- Closes the rear of a motor's aluminium housing and carries the rear bearing, encoder and fan.
- Zero is the joint with the housing, positive to the rear.
- Housing: 300 mm bore, M12 threads at (±98, ±129) and (±129, ±98). Cooling air passes outside it, through a 13 mm gap round its 320 mm square, hollow corners beyond 107.5 mm both ways, and grooves in its sides.
- Bearing 70 x 150 x 35, from -26 to 9. It must slide, pushed forward by a wave spring 5 high with 700 N.
- Shaft 70 across up to 16.5, with a circlip behind the bearing; 30 across from there to 24, then 14.
- Encoder on a face at 26: two M4 on a 90 circle, by a spring plate that must flex 0.5 mm. Its 152 mm cover: four M5 on a 134 circle, sealed by a 118 x 2 O-ring.
- Fan carrier on a face at 24: four M6 on a 262 circle, on the diagonals.
- Radial load 1.8 kN; up to 105 °C; IP54. 300 a year.

The sliding bearing decides the material. From 20 to 105 °C an aluminium seat would open 150 × 11 × 10⁻⁶ × 85 = 0.14 mm more than the ring; steel grows with it. I mill S355 plate from both sides, which needs no pattern but makes many chips.

The seat is 150.03 mm, in a hub with an 11 mm wall, and its shoulder at 14 leaves the spring its 5 mm. An 8 mm web joins the hub to the rim, ample for 1.8 kN. A spigot 10 long, with an O-ring groove, centres the shield in the housing.

A square plate would shut the corner ducts. The outline is therefore a 316 mm disc with a small ear at each M12 screw.

Behind, the hub's face carries encoder and cover, with a groove for the cover's O-ring. A recess 80 across and 2 deep lets the spring plate flex. Four pads 10 high take the fan carrier.

The model, in build123d:

```python
"""Rear shield. z = 0 is the joint face. Stations, such as 526 for the bearing, count from the motor's front flange; the joint face is at 552."""

import math
from build123d import *

SHIELD_SCREW_AT = (98, 129)
FLANGE_BORE_D = 20
SPIGOT_D, SPIGOT_BORE, SPIGOT_L = 299.94, 280, 10
ORING_BORE = 295.2
ORING_GROOVE_W = 4
ORING_AT = 5
DRAFT, LEAD_IN = 1, 1
CLEARANCE = {3: 3.4, 4: 4.5, 5: 5.5, 6: 6.6, 8: 9, 10: 11, 12: 13.5}  # ISO 273, medium
PITCH = {2.5: 0.45, 3: 0.5, 4: 0.7, 5: 0.8, 6: 1, 8: 1.25, 10: 1.5, 12: 1.75, 20: 2.5}
REAR_BEARING, REAR_BEARING_AT = (70, 150, 35), 526  # 6314
WAVE_SPRING = (134, 149, 1.4, 5)  # bore, outside, sheet, working height
REAR_SEAT_D = REAR_BEARING[1] + 0.03  # G6, so that the outer ring slides as the housing grows
REAR_BEARING_END = REAR_BEARING_AT + REAR_BEARING[2]
REAR_HUB_START = REAR_BEARING_AT - LEAD_IN
HOUSING_END = 552
PASSAGE_D = 30
REAR_D, REAR_T, REAR_WEB_T, EAR_D, EAR_ROOT_R = 316, 14, 8, 26, 6
REAR_HUB_D, REAR_HUB_END, REAR_RELIEF_D, REAR_RELIEF_END = 172, 578, 128, 570
PAD_D, PAD_TOP, PAD_PCD, PAD_THREAD_L = 24, 576, 262, 11
ENCODER_PCD = 90
ENCODER_RECESS_D, ENCODER_RECESS_FLOOR = 80, REAR_HUB_END - 2
COVER_PCD = 134
REAR_THREAD_L = 8
COVER_ORING, COVER_GROOVE = (118, 2), (2.7, 1.55)  # bore and cord; width and depth
BASE = (Align.CENTER, Align.CENTER, Align.MIN)
TOP = (Align.CENTER, Align.CENTER, Align.MAX)


def circle_of(pcd, count, start=0):
    return [polar(pcd / 2, start + 360 * k / count) for k in range(count)]


def corners_of(width, length):
    return [(i * width / 2, j * length / 2) for i, j in ((1, 1), (-1, 1), (-1, -1), (1, -1))]


def lean(height, angle=DRAFT):
    return height * math.tan(math.radians(angle))


SHIELD_SCREWS = [p for a, b in (SHIELD_SCREW_AT, SHIELD_SCREW_AT[::-1]) for p in corners_of(2 * a, 2 * b)]
COVER_SCREWS = circle_of(COVER_PCD, 4, 45)
ENCODER_SCREWS = circle_of(ENCODER_PCD, 2)
PADS = circle_of(PAD_PCD, 4, 45)


def turned(points, rounds=(), radius=0):
    """A body of revolution about z through (radius, z) points; the points listed in rounds are filleted."""
    with BuildPart() as body:
        with BuildSketch(Plane.XZ) as section:
            with BuildLine():
                Polyline(*points, close=True)
            make_face()
            if rounds:
                fillet([v for v in section.vertices() if any(math.dist((v.X, v.Y), p) < 1e-4 for p in rounds)], radius)
        revolve(axis=Axis.Z)
    return body.part


def drill_depth(d, length):
    """Full-size depth of the core hole under a blind thread."""
    return length + 2.5 * PITCH[d]


def tapped(d, length):
    """A blind tapped hole from z = 0 down, with its core hole and the carbide drill's point."""
    core, deep = round(d - PITCH[d], 1) / 2, drill_depth(d, length)
    return turned([(0, 0), (d / 2, 0), (d / 2, -length), (core, -length), (core, -deep), (0, -deep - lean(core, 20))])


def spigot_profile(face, way):
    """From a shield's joint face to the tip of its spigot, with the O-ring's groove and a lead-in."""
    r, root, near, far = SPIGOT_D / 2, ORING_BORE / 2, ORING_AT - ORING_GROOVE_W / 2, ORING_AT + ORING_GROOVE_W / 2
    steps = [(r, 0), (r, near), (root, near), (root, far), (r, far), (r, SPIGOT_L - LEAD_IN), (r - LEAD_IN, SPIGOT_L)]
    return [(radius, face + way * z) for radius, z in steps]


def rear_outline():
    """Round, so that every duct stays open, with an ear for each screw."""
    with BuildSketch() as outline:
        Circle(REAR_D / 2)
        with Locations(*SHIELD_SCREWS):
            Circle(EAR_D / 2)
        fillet(outline.vertices().filter_by(lambda v: math.hypot(v.X, v.Y) < REAR_D / 2 + 0.1 and min(abs(v.X), abs(v.Y)) > 1), EAR_ROOT_R)
    return outline.sketch


def washer(bore, outside, thickness):
    return turned([(bore / 2, 0), (outside / 2, 0), (outside / 2, thickness), (bore / 2, thickness)])


seat, start, end = REAR_SEAT_D / 2, REAR_HUB_START - HOUSING_END, REAR_HUB_END - HOUSING_END
shoulder, relief, recess = (station - HOUSING_END for station in (REAR_BEARING_END + WAVE_SPRING[3], REAR_RELIEF_END, ENCODER_RECESS_FLOOR))
hub, web = REAR_HUB_D / 2, REAR_T - REAR_WEB_T
with BuildPart() as shield:
    extrude(rear_outline(), REAR_T)
    # Spigot, hub, and the hollow between them
    add(turned([(0, 0), *spigot_profile(0, -1), (0, -SPIGOT_L)]))
    add(turned([(0, start), (hub, start), (hub, end), (0, end)]))
    add(turned([(hub, start), (hub, web), (SPIGOT_BORE / 2, web), (SPIGOT_BORE / 2, start)]), mode=Mode.SUBTRACT)
    with Locations(*[(x, y, REAR_T) for x, y in PADS]):
        Cylinder(PAD_D / 2, PAD_TOP - HOUSING_END - REAR_T, align=BASE)
    # Bearing seat, relief, shaft hole, and the recess under the encoder
    add(turned([(0, start), (seat + LEAD_IN, start), (seat, start + LEAD_IN), (seat, shoulder), (REAR_RELIEF_D / 2, shoulder), (REAR_RELIEF_D / 2, relief),
                (PASSAGE_D / 2 + 0.5, relief), (PASSAGE_D / 2 + 0.5, recess), (ENCODER_RECESS_D / 2, recess), (ENCODER_RECESS_D / 2, end), (0, end)]), mode=Mode.SUBTRACT)
    with Locations((0, 0, end - COVER_GROOVE[1])):
        add(washer(COVER_ORING[0], COVER_ORING[0] + 2 * COVER_GROOVE[0], COVER_GROOVE[1]), mode=Mode.SUBTRACT)
    with Locations(*[(x, y, REAR_T) for x, y in SHIELD_SCREWS]):
        CounterBoreHole(CLEARANCE[12] / 2, FLANGE_BORE_D / 2, 1, REAR_T)
    with Locations(*[(x, y, end) for x, y in COVER_SCREWS]):
        add(tapped(5, REAR_THREAD_L), mode=Mode.SUBTRACT)
    with Locations(*[(x, y, end) for x, y in ENCODER_SCREWS]):
        Cylinder(2, end - relief, align=TOP, mode=Mode.SUBTRACT)
    with Locations(*[(x, y, PAD_TOP - HOUSING_END) for x, y in PADS]):
        add(tapped(6, PAD_THREAD_L), mode=Mode.SUBTRACT)

result = shield.part
```
